Under a band saw stands a cabinet that carries the machine and houses its coolant tank. This part closes one end of it, and two are needed per saw.

- Cabinet: 672 mm long, 520 mm deep and 338 mm high outside. It stands on a flat base and carries the chip tray.
- Front: an open bay 468 mm wide, in the middle. The tank is lifted out through it by hand; everything beside the bay is closed.
- Back: a flat panel, 669 mm long, fits between the two ends, flush with their rear edges.
- Two box tubes, 60 × 30 mm, run between the ends right under the tray, with their middles 120 and 310 mm behind the front. They bring in the saw's weight.
- Load: 255 kg in all, which may bear on one end alone.
- A cable bundle 16.5 mm thick is tied up beside the bay, on the left, 186 mm above the base.
- Splashed with coolant; 3,000 a year.

One sheet of 1.5 mm DC01, cut by laser and bent twice, makes the side wall, the 102 mm of front beside the bay, and a return 33 mm deep along the bay's edge. That leaves no corner seam to weld at the front.

Strength is no issue: if only the sheet under the two tubes carried the load, 2,500 N / (2 × 60 × 1.5) would give 14 MPa. Strips so thin would buckle at about that stress, though, so the whole wall has to carry. Held along its four edges by the front bend, back, tray and base, it buckles at 4.8 × 190,000 × (1.5 / 520)² = 7.6 MPa, which is 5,900 N spread over its width, or about 4,400 N if the load stays under the tubes. That is still well above 2,500 N. What thin sheet lacks is stiffness at a free edge, and the return supplies it beside the opening. It also turns the cut edge inward, so hands and tank pass a rounded bend.

The outline is the same either way up, so one part serves both ends, turned over. Two holes of 4.5 mm in the return, 12 mm apart, take the cable tie. They lie 17 mm off the middle of the height, which puts them at 186 mm on the left; on the right they stay unused.

The panel is too large to tumble, so its cut edges are brushed to a break of 0.3 mm.

CAD program (build123d, mm):

```python
"""Cabinet end, drawn as it stands on the right, with the front toward -Y.

The origin is the middle of the cabinet's length, depth and height. CABINET_X, BASE_Z and TIE_AT are places on the whole saw, with heights from the floor.
"""

import math
from functools import cache
from build123d import *

ADD = Mode.ADD
CUT = Mode.SUBTRACT
X, Y, Z = Vector(1, 0, 0), Vector(0, 1, 0), Vector(0, 0, 1)
ORIGIN = (0, 0, 0)
EDGE_BREAK, FINGER_HOLE_D = 0.3, 18  # cut edges that a hand meets are broken so far, also round holes from that size


def at(point, way=Z, across=None):
    """The place with its origin at point, its z along way and its x along across."""
    way = Vector(way).normalized()
    guide = Vector(across) if across is not None else (Y if abs(way.X) > 0.9 else X)
    return Plane(origin=point, x_dir=guide - way * guide.dot(way), z_dir=way).location


def spot(frame, point=ORIGIN):
    return (frame * Pos(point)).position


def heading(frame, way):
    return spot(frame, way) - spot(frame)


def about(size, middle=0):
    return middle - size / 2, middle + size / 2


BASE_Z = 78
CABINET_X, CABINET_L, CABINET_W, CABINET_H, CABINET_T = -31, 672, 520, 338, 1.5
BAY_W = 468
BAY_RETURN = 32
TIE_AT, TIE_HOLE_D, TIE_SPAN = (CABINET_X - BAY_W / 2, -250, 264), 4.5, 12  # the cables are tied to the bay's post


def outline(corners):
    """A sketch through corners (x, y), or (x, y, radius) where they are rounded."""
    with BuildSketch() as sketch:
        with BuildLine():
            Polyline(*[corner[:2] for corner in corners], close=True)
        make_face()
        for x, y, radius in (corner for corner in corners if len(corner) > 2):
            fillet(sketch.vertices().sort_by_distance((x, y, 0))[0], radius)
    return sketch.sketch


def bent(line, thickness, radii=None):
    """The section of a sheet whose middle follows line, with that inside radius at all bends, or with a list of them."""
    radii = [0, *radii, 0] if isinstance(radii, list) else [radii or thickness] * len(line)
    points = [Vector(point) for point in line]
    ways = [(b - a).normalized() for a, b in zip(points, points[1:])]
    faces = {1: [], -1: []}
    for point, radius, before, after in zip(points, radii, ways[:1] + ways, ways + ways[-1:]):
        shift, turning = Z.cross(before + after) * (thickness / 2 / (1 + before.dot(after))), before.cross(after).Z
        for side, face in faces.items():
            corner = tuple(point + shift * side)[:2]
            face.append((*corner, radius + thickness * (side * turning < 0)) if abs(turning) > 1e-6 else corner)
    return outline(faces[1] + faces[-1][::-1])


def prism(axis, shape, span, mode=ADD, taper=0, frame=Pos()):
    """Extrudes a sketch or a list of corners over span; its two coordinates are the other axes in their order."""
    plane, way = {"X": (Plane.YZ, X), "Y": (Plane.XZ, Y), "Z": (Plane.XY, Z)}[axis]
    sketch = outline(shape) if isinstance(shape, list) else shape
    length = span[1] - span[0]
    extrude(frame * Pos(way * span[0]) * plane.location * sketch, abs(length), dir=heading(frame, way * length).normalized(), taper=taper, mode=mode)


def kinks(part, edges, inside=False):
    """Those of the edges that are sharp outside corners, or sharp inside ones."""
    def sharp(edge):
        sides = [(face.normal_at(edge @ 0.5), rim[edge]) for face, rim in rims if edge in rim]
        (left, border), (right, _) = sides[0], sides[-1]
        return (left - right).length > 0.1 and (left.cross(right).dot(border % 0.5) < 0) == inside

    rims = [(face, {edge: edge for edge in face.edges()}) for face in part.faces()]  # each edge, as it runs round that face
    return [edge for edge in edges if sharp(edge)]


def deburred(panel, thickness):
    """A sheet that is too large or too thin for the tumbler; its cut edges are brushed on both sides."""
    with BuildPart() as sheet:
        add(panel)
        rims = [edge for edge in sheet.edges() if edge.length > (math.pi * FINGER_HOLE_D if edge.is_closed else thickness + 0.1)]
        chamfer(kinks(sheet.part, rims), EDGE_BREAK)
    return sheet.part


def bosses(diameter, places, way, length, mode=ADD):
    with Locations(*[at(place, way) for place in places]):
        Cylinder(diameter / 2, length, align=(Align.CENTER, Align.CENTER, Align.MIN), mode=mode)


def holes(diameter, places, way, depth):
    bosses(diameter, places, way, depth, CUT)


def cabinet_end_panel():
    end, front, post = (CABINET_L - CABINET_T) / 2, (CABINET_T - CABINET_W) / 2, (BAY_W + CABINET_T) / 2
    with BuildPart() as panel:
        prism("Z", bent([(post, front + BAY_RETURN), (post, front), (end, front), (end, CABINET_W / 2)], CABINET_T), about(CABINET_H))
        holes(TIE_HOLE_D, [(BAY_W / 2, TIE_AT[1], z) for z in about(TIE_SPAN, BASE_Z + CABINET_H / 2 - TIE_AT[2])], X, CABINET_T)
    return panel.part


@cache
def make_cabinet_end():
    return deburred(cabinet_end_panel(), CABINET_T)


result = make_cabinet_end()
```
